Inside a floor robot, the left wheel's swinging arm lies in an open-topped well that needs a lid. The datum is the arm's pivot at the well's inner wall; x forward, y outward, z up. The well spans x = −83 to 15 and y = 0 to 36, and its walls end at z = 0, with 2.9 mm screws at (21, 4), (−89, 28) and (−22, 42). At its front a bay for an idle fin of the arm, open at the top too, runs on to x = 21 at y = 13 to 22. The pivot is a 28.6 mm sleeve in the inner wall and a 7 mm trunnion in the outer. The tyre, y = 1 to 20, rises to z = 25. The arm's rim, 2 mm wide and rising 4.4° toward the front, at x = −48, y = 34, must stop at z = 10.5 and pushes up with 100 N in a hard set-down. A 4.4 mm peg at x = −89, z = −12, y up to 2, must not lift. A lever switch hangs with its top at z = 22.5 and holes at x = −14.5, y = 5.5 and 15. A post, 4.6 × 3.2 mm, at (−77, 27) takes a spring's 14 N at z = 22. The ceiling is at z = 34. Yearly number: 60,000.

One lid can capture the pivot, stop the arm, hold the switch and keep dirt off the electronics. I mould it in ABS as a box with 2 mm walls. Its roof's inner face is 2 mm above the raised tyre.

The side walls have half-round cut-outs that close over the sleeve and the trunnion, so the arm drops in from above and needs no separate caps. A finger at the rear reaches down to 0.2 mm above the peg and holds that too.

The stop is a rib of 2.6 × 5.5 mm from roof to arm, joined to the outer wall. At 100 N its root sees 100 / 14.3 = 7 MPa. Its tip, which the draft narrows to 2.3 mm, would meet the 2 mm rim with 100 / (2.3 × 2) = 22 MPa, about half of ABS's yield strength, if it lay flat on it. But the tip is level and the rim rises 4.4° toward the front, so the tip's front edge bears first, and yields. At about 45 MPa, 100 / (45 × 2) = 1.1 mm of its width must bear, which dents the edge by up to 1.1 × tan 4.4° = 0.09 mm and still leaves the tyre 1.9 mm below the roof. A tip sloped like the rim would avoid the dent. It stands above the axle, but 23.5 mm outside the tyre's middle. Sleeve and trunnion, 38 mm apart, therefore still take 100 × 23.5 / 38 = 62 N each, and the hood holds the sleeve down.

The switch hangs from a peg and a screw boss under the roof, with a slot beside it for its lead. The spring's post passes through a close hole in the roof, which props its tip; otherwise it would bend as a free cantilever.

The model, in CadQuery:

```python
"""Left hood. The origin is the robot's middle on the floor: the brief's datum lies at (44, 89, 40.1), and the axes point the same way."""

import math
import cadquery as cq


def polar(r, angle, about=(0, 0)):
    return (about[0] + r * math.cos(math.radians(angle)), about[1] + r * math.sin(math.radians(angle)))


WALL = 2
DRAFT = 0.6
PLAY = 0.3
BIG_CLEAR = 3.2
SMALL_BOSS = 4.8
SMALL_PILOT = 1.75
SWITCH_T = 6.4
SWITCH_PITCH = 9.5
PINION = (0.5, 12, 0.3)
WHEEL_TRAIN = [(PINION, (0.5, 42, -0.3)), (PINION, (0.5, 54, -0.3)), ((0.6, 12, 0.3), (0.6, 50, -0.3))]
WHEEL_AXES = [sum(a[0] * (a[1] + b[1]) / 2 for a, b in WHEEL_TRAIN[:k]) for k in range(4)]
CASE_WALL = 1.8
TYRE_R = 32.5
ARM_Y = 110
ARM_TILT = 9
PIVOT_X, PIVOT_Z = 44, TYRE_R + WHEEL_AXES[3] * math.sin(math.radians(ARM_TILT))
AXLE_X = PIVOT_X - WHEEL_AXES[3] * math.cos(math.radians(ARM_TILT))
ARM_ROOM = (12.5, 16.4)
TRUNNION_D = 7
WELL_X, WELL_Y, HOOD_TOP = (-39, 59), (89, 125), 69
HOOD_SCREWS = [(64.8, 93), (-44.8, 117), (22, 130.8)]
SPRING_Y = 116.3
ANCHOR_X = -35.6
ANCHOR = (4.6, 3.2)
DROP_AT, DROP_Z, DROP_LUG = (29.5, 99.3), 56.2, 8  # wheel-drop switch under the hood's roof, and its lugs' distance behind its holes
DROP_CAM = (21, 2.4, 7)
CAM_BAY = (WELL_X[1] - 1, 64.8, ARM_Y - DROP_CAM[2] - 0.8, ARM_Y + 0.8)  # room for the idle fin
FLOAT_AT = (-45, 28)
FLOAT_PEG = 4.4
FLOAT_Y = 91


def rect(x0, x1, y0, y1, r=0):
    sketch = cq.Sketch().rect(x1 - x0, y1 - y0)
    if r:
        sketch = sketch.vertices().fillet(r).reset()
    return sketch.moved(cq.Location(((x0 + x1) / 2, (y0 + y1) / 2, 0)))


def discs(d, *spots):
    return cq.Sketch().push(list(spots)).circle(d / 2).reset()


def drafted(sketch, start, end, draft=DRAFT):
    """The sketch drawn from start to end along z, narrowing by the draft on its way."""
    solid = cq.Workplane("XY", origin=(0, 0, start)).placeSketch(sketch).extrude(abs(end - start), taper=draft)
    return solid if end > start else solid.mirror("XY", (0, 0, start))


DROP_PEG, DROP_SCREW = (polar(SWITCH_PITCH / 2, way, DROP_AT) for way in (-90, 90))


def cam_bay(grow=0):
    x0, x1, y0, y1 = CAM_BAY
    return rect(x0, x1 + grow, y0 - grow, y1 + grow, 1 + grow / 2)


def anchor(height, grow=0):
    """The spring's post, rounded at both ends."""
    return (
        cq.Workplane("XY")
        .center(ANCHOR_X + ANCHOR[0] / 2, SPRING_Y)
        .slot2D(ANCHOR[0] + 2 * grow, ANCHOR[1] + 2 * grow)
        .extrude(height)
    )


def make_left_hood():
    """Caps the arm's trunnions and one peg of the brush housing, stops the arm under the robot's weight, and carries the drop switch."""
    (x0, x1), (y0, y1), roof, seat = WELL_X, WELL_Y, HOOD_TOP - WALL, DROP_Z + SWITCH_T
    lead_x, lead_y = DROP_AT[0] - DROP_LUG, DROP_AT[1] - 3.6

    hood = (
        drafted(rect(x0 - WALL - PLAY, x1 + WALL + PLAY, y0 - WALL - PLAY, y1 + WALL + PLAY, 3), PIVOT_Z, HOOD_TOP)
        .union(drafted(discs(8.4, *HOOD_SCREWS), PIVOT_Z, PIVOT_Z + WALL, 0))
        .union(drafted(rect(FLOAT_AT[0] - 3, x0, y0 - WALL, FLOAT_Y + 1), PIVOT_Z, PIVOT_Z + WALL, 0))
        .union(drafted(cam_bay(1.4), PIVOT_Z, PIVOT_Z + WALL, 0))
        .union(drafted(rect(FLOAT_AT[0] - 2, FLOAT_AT[0] + 2, y0 - WALL, FLOAT_Y - 0.1), PIVOT_Z, FLOAT_AT[1] + FLOAT_PEG / 2 + 0.2))
        .cut(drafted(rect(x0 - PLAY, x1 + PLAY + 0.1, y0 - PLAY, y1 + PLAY, 1.2), PIVOT_Z, roof))
    )

    hood = (
        hood.union(drafted(rect(AXLE_X - 1.3, AXLE_X + 1.3, y1 - 4.75, y1 + 0.75), roof, TYRE_R + ARM_ROOM[1] + CASE_WALL + 0.07))
        .union(drafted(discs(SMALL_BOSS, DROP_SCREW), HOOD_TOP, HOOD_TOP + 2.4))
        .union(drafted(discs(SMALL_BOSS, DROP_SCREW), roof, seat))
        .union(drafted(discs(3.8, DROP_PEG), roof, seat))
        .union(drafted(discs(2.2, DROP_PEG), seat, seat - 3, 1))
        .cut(drafted(discs(SMALL_PILOT + 0.06, DROP_SCREW), seat, seat + 7.6, 0.52))
        .cut(drafted(rect(lead_x - 1.8, lead_x + 1.8, lead_y - 6.25, lead_y + 6.25, 1), roof, HOOD_TOP, 0))  # for the switch's lead
        .cut(anchor(WALL, 0.05).translate((0, 0, roof)))
    )

    arm_gap = cq.Workplane("XZ", origin=(PIVOT_X, y0 - 3, PIVOT_Z)).circle(ARM_ROOM[0] + CASE_WALL).extrude(-4)
    trunnion_gap = cq.Workplane("XZ", origin=(PIVOT_X, y1 - 1, PIVOT_Z)).circle((TRUNNION_D + PLAY) / 2).extrude(-4)
    screw_holes = cq.Workplane("XY", origin=(0, 0, PIVOT_Z)).pushPoints(HOOD_SCREWS).circle(BIG_CLEAR / 2).extrude(WALL)
    return hood.cut(arm_gap).cut(trunnion_gap).cut(screw_holes)


result = make_left_hood()
```
